Design the plate that puts a lidar on top of a cart's mast.

The mast ends in two uprights, 30 mm square, centred at (±60, 0), with y pointing forward. Four corner brackets, flush with their tops and 4 mm thick, offer 6.6 mm holes at (±60, 30) and (±30, 0). Screws with locknuts go there, and the nuts, 10 mm across flats and 7 mm high, come on top.

The lidar weighs 0.83 kg, is 106 mm across and 70 mm high, and stands flat on its base. It has a 1/4-20 thread 9 mm deep in the middle, and two 4 mm dowels, 3 mm long, at 44.45 mm to either side. Its middle belongs on the mast's centre line, at most 80 mm ahead of the uprights.

Somebody may push it with 150 N at its top. Edges should be safe to touch. 50 a year.

The lidar cannot stand right over the uprights: two nuts would lie under its base. So the plate carries it 67 mm ahead of them, where every nut clears the base by more than 10 mm.

A flat sheet does this, laser-cut from 3.04 mm 5052, tumbled to take off sharp edges, and anodised. The thickness also just swallows the 3 mm dowels, so they don't stick out below. A 3/8 inch screw then gets about 6.5 mm of thread in the lidar.

The plate is 150 mm wide, flush with the uprights' outer sides, and 145 mm long. It ends 10 mm ahead of the lidar, and its front corners are cut off and rounded.

150 N at 70 mm height gives 10.5 N m. Across the two outer screw holes that is 10,500 / 211 = 50 MPa, far below the sheet's yield.

The part in FreeCAD (millimetres):

```python
"""Lidar plate. Its underside is z = 0. Forward is -y here, and the uprights' centres lie at y = -395."""

import FreeCAD as App
import Part
from FreeCAD import Vector

SHEET = 3.04
CLEAR = {3: 3.4, 4: 4.5, 5: 5.5, 6: 6.6, 8: 9}
BAR = 30
HALF = BAR / 2
DECK_L = 760
POST_Y = DECK_L / 2 + HALF
MAST_U = 60
LIDAR_Y = -462
LIDAR_DOWELS = [(44.45, 0), (-44.45, 0)]
LIDAR_PLATE_FRONT = -525
MAST_HOLES = [(s * u, y) for s in (1, -1) for u, y in ((MAST_U, -POST_Y - BAR), (MAST_U - BAR, -POST_Y))]


def holes(shape, d, z0, z1, at=((0, 0),)):
    for x, y in at:
        shape = shape.cut(Part.makeCylinder(d / 2, z1 - z0, Vector(x, y, z0)))
    return shape


def prism(corners, z0, z1):
    """A prism through corners (x, y, radius)."""
    points = [Vector(x, y, z0) for x, y, r in corners]
    outline = Part.makePolygon(points + points[:1])
    solid = Part.Face(outline).extrude(Vector(0, 0, z1 - z0))
    for x, y, r in corners:
        middle = Vector(x, y, (z0 + z1) / 2)
        solid = solid.makeFillet(r, [e for e in solid.Edges if e.CenterOfMass.distanceToPoint(middle) < 1e-3])
    return solid


def moved(spots, by):
    return [(x + by[0], y + by[1]) for x, y in spots]


u, back = MAST_U + HALF, -POST_Y + HALF
half = [(u, back, 2), (u, LIDAR_PLATE_FRONT + 25, 8), (u - 25, LIDAR_PLATE_FRONT, 8)]
plate = prism(half + [(-x, y, r) for x, y, r in half[::-1]], 0, SHEET)
plate = holes(plate, CLEAR[6], 0, SHEET, MAST_HOLES + [(0, LIDAR_Y)])
plate = holes(plate, 4.2, 0, SHEET, moved(LIDAR_DOWELS, (0, LIDAR_Y)))

result = plate
Part.show(result)
```
